Six reagent bottles stand beside a synthesizer. Each needs argon from it and sends liquid into it, through one part on the outside of the rear panel. Left and right are as seen from the front.

- Per bottle: one argon outlet and one liquid inlet, both 1/4-28 flat-bottomed ports facing away from the panel.
- The six liquids pass through the panel unmixed, to 1/4-28 fittings inside. Those reach through a window 72 x 14 mm, centred 43 mm to the right of the panel's middle.
- Fitting heads are 8 mm square, with corners rounded to 1 mm, and stop at any angle.
- Argon arrives by a G1/8 elbow from the left, at up to 0.09 MPa.
- The 1.5 mm panel can be drilled for M4 x 10 screws from inside.
- Room on the panel: 103 mm to each side of the middle and 18 mm above the window's centre.
- Solvents, acids, iodine.
- Yearly need: 40.

One bar, 180 x 22 x 33 mm, does both jobs: argon on the left half, liquids on the right.

A square head measures about 10.5 mm over its corners, so ports stand 11.6 mm apart. Six liquid ports then span 58 mm and fit the window.

Each liquid line is a port on both faces joined by a 1.5 mm bore, so no two can mix. The argon ports are drilled down to an 8.8 mm gallery. It enters from the left end and stops 80 mm in, just past the sixth port and more than 20 mm short of the first liquid bore.

The bar is held by two M4 screws near its ends, set 6.5 mm off the centre line to opposite sides. On the centre line, the left one's 11.5 mm drilling would break into the gallery's thread.

PPS stands the reagents and keeps its threads under the ferrules. It is milled in two set-ups, and the gallery is drilled in a jig.

CAD program (CadQuery, mm):

```python
"""Rear manifold. Six argon outlets and six liquid inlets for the reagent bottles that stand outside.

The bar is drawn lying on its panel face, z = 0. Its origin is at the panel's middle, level with the window's centre.
On the panel, x points right as seen from the front, y down and z away from the panel, so the left screw sits below the centre line.
"""

import math
import cadquery as cq

# Threads: diameter, pitch, core
M4 = (4, 0.7, 3.3)
UNF = (6.35, 0.907, 5.5)  # 1/4-28 UNF
G18 = (9.73, 0.907, 8.8)  # G1/8, ISO 228
DRILL_POINT = 140
LEAD_IN = 0.3
# Tapped holes: thread, tap depth, drill depth
PORT = (UNF, 5, 6.5)  # standard flat-bottomed 1/4-28 port
PORT_PITCH = 11.6
WIDE_BORE = 1.5
PLASTIC_M4 = (M4, 10.2, 11.5)
GALLERY_TAP = 8
MANIFOLD_W, MANIFOLD_T, MANIFOLD_GALLERY_Z, MANIFOLD_FIXING_Y = 22, 33, 16.5, 6.5
REAR_MANIFOLD_L = 180
REAR_GALLERY = (G18, GALLERY_TAP, 80)
REAR_LIQUID = [(14 + k * PORT_PITCH, 0) for k in range(6)]
REAR_GAS = [(-x, y) for x, y in REAR_LIQUID]
REAR_FIXINGS = [(side * 84, -side * MANIFOLD_FIXING_Y) for side in (-1, 1)]


def tapped_hole(hole, flat=False, angle=DRILL_POINT):
    """A blind tapped hole below z = 0, with a lead-in, and the drill's point or a flat floor."""
    (d, _, core_d), tap, drill = hole
    major, core = d / 2, core_d / 2
    point = 0 if flat else core / math.tan(math.radians(angle / 2))
    return (
        cq.Workplane("XZ")
        .polyline([(0, 0), (major + LEAD_IN, 0), (major, -LEAD_IN), (major, -tap), (core, -tap), (core, -drill), (0, -drill - point)])
        .close()
        .revolve(360, (0, 0, 0), (0, 1, 0))
    )


def liquid_port(depth):
    """A flat-bottomed 1/4-28 port below z = 0, drilled on to the gallery's level."""
    bore = cq.Workplane("XY").circle(WIDE_BORE / 2).extrude(-depth)
    return tapped_hole(PORT, flat=True).union(bore)


def at_points(tool, points, z=0):
    """Copies of a tool at points on the level z."""
    return (
        cq.Workplane("XY", origin=(0, 0, z))
        .pushPoints(points)
        .eachpoint(lambda loc: tool.val().moved(loc), useLocalCoordinates=True)
    )


def underside(tool):
    """A tool turned over, to cut upwards from z = 0."""
    return tool.rotate((0, 0, 0), (1, 0, 0), 180)


gallery = (
    tapped_hole(REAR_GALLERY)
    .rotate((0, 0, 0), (0, 1, 0), -90)
    .translate((-REAR_MANIFOLD_L / 2, 0, MANIFOLD_GALLERY_Z))
)
top_port = liquid_port(MANIFOLD_T - MANIFOLD_GALLERY_Z)
bottom_port = underside(liquid_port(MANIFOLD_GALLERY_Z))

result = (
    cq.Workplane("XY")
    .box(REAR_MANIFOLD_L, MANIFOLD_W, MANIFOLD_T, centered=(True, True, False))
    .cut(gallery)
    .cut(at_points(top_port, REAR_GAS + REAR_LIQUID, MANIFOLD_T))
    .cut(at_points(bottom_port, REAR_LIQUID))
    .cut(at_points(underside(tapped_hole(PLASTIC_M4)), REAR_FIXINGS))
)
```
